Inside a powered knee joint, a thin steel gear cup is bolted to an aluminium output hub, and this part spreads the screw heads' force over the cup's boss. The boss is 32 mm across and 4.3 thick, with a 16 mm bore; eight M3 × 12 cap screws with 5.5 mm heads stand on a 24 mm circle. Taking the boss's inner face as datum, the hub's 15.97 mm spigot rises 1.7 mm above it, and below the boss lie a 0.15 mm friction shim and the hub's threads. The joint passes 70 N m at the peak and about 100 in an overrun, by friction alone, in grease; 40 are needed a year.

The joint holds by friction, so the clamping force has to reach the whole boss. Eight bare heads would bear on only about 115 mm². A flat ring passes the force on to about 460 mm².

I turn it from stainless 303, part it off, face it and drill it. At this quantity a bar and a drill are enough, and the steel needs no coating.

The outside is 32 mm, like the boss. The 16.1 mm bore drops over the hub's spigot with 0.13 mm of play, which centres the ring while the screws go in. Eight 3.4 mm holes leave at least 1.8 mm of flat face on either side.

The thickness of 2.5 mm is a balance. It leaves 12 − 2.5 − 4.3 − 0.15 = 5.05 mm of screw in the aluminium, or 1.7 diameters, and a thicker ring would take that from the thread. The rims are chamfered 0.3 to 0.5.

CAD program (build123d, mm):

```python
"""Clamp ring."""

import math
from typing import NamedTuple
from build123d import *

CLEARANCE = {2.5: 2.9, 3: 3.4, 4: 4.5, 5: 5.5}  # ISO 273 medium
DRILL_POINT = 140


class Holes(NamedTuple):
    """Like holes: their mouths, the way in, the drill, and what finishes them."""
    at: list
    way: tuple
    d: float
    depth: float
    tap: float = 0
    ream: float = 0
    finished: float = 0  # depth of the thread or reamed seat
    sink: float = 0  # diameter of a 90 degree countersink
    counterbore: tuple = ()  # diameter, depth
    pitch: float = 0


DOWN = (0, 0, -1)


def clear(at, way, size, depth, **head):
    return Holes(at, way, CLEARANCE[size], depth + 0.5, **head)


def polar(radius, angle, z=0):
    return radius * math.cos(math.radians(angle)), radius * math.sin(math.radians(angle)), z


def circle_of(d, count, z, start=0):
    return [polar(d / 2, start + k * 360 / count, z) for k in range(count)]


CUP_BOSS = 32
CUP_BORE = 16
CUP_PCD = 24
CUP_SCREWS = 8
CLAMP_RING_T = 2.5
RING_OUTSIDE = [(CUP_BOSS, 0, 0.5), (CUP_BOSS, CLAMP_RING_T, 0.3)]
RING_INSIDE = [(CUP_BORE + 0.1, 0, 0.3), (CUP_BORE + 0.1, CLAMP_RING_T, 0.3)]
RING_HOLES = clear(circle_of(CUP_PCD, CUP_SCREWS, CLAMP_RING_T), DOWN, 3, CLAMP_RING_T)
STANDING = (Align.CENTER, Align.CENTER, Align.MIN)


def half_section(outside, inside=()):
    """The half section of a turned piece, with its chamfers."""
    corners = [*outside, *(inside[::-1] or [(0, outside[-1][1], 0), (0, outside[0][1], 0)])]
    with BuildSketch(Plane.XZ) as section:
        Polygon(*[(d / 2, z) for d, z, _ in corners], align=None)
        for d, z, size in corners:
            if size:
                chamfer(section.vertices().sort_by_distance((d / 2, z, 0))[0], size)
    return section.sketch


def drilled(*sets):
    """What the drills, taps, reamers and countersinks take out."""
    cuts = []
    for holes in sets:
        with BuildPart() as cut:
            Cylinder(holes.d / 2, holes.depth, align=STANDING)
            with Locations((0, 0, holes.depth)):
                Cone(holes.d / 2, 0, holes.d / 2 / math.tan(math.radians(DRILL_POINT / 2)), align=STANDING)
            if holes.finished:
                Cylinder((holes.tap or holes.ream) / 2, holes.finished, align=STANDING)
            if holes.sink:
                Cone(holes.sink / 2, 0, holes.sink / 2, align=STANDING)
            if holes.counterbore:
                Cylinder(holes.counterbore[0] / 2, holes.counterbore[1], align=STANDING)
        cuts += [Plane(mouth, z_dir=holes.way) * cut.part for mouth in holes.at]
    return cuts


with BuildPart() as ring:
    revolve(half_section(RING_OUTSIDE, RING_INSIDE), Axis.Z)
    add(drilled(RING_HOLES), mode=Mode.SUBTRACT)

result = ring.part
```
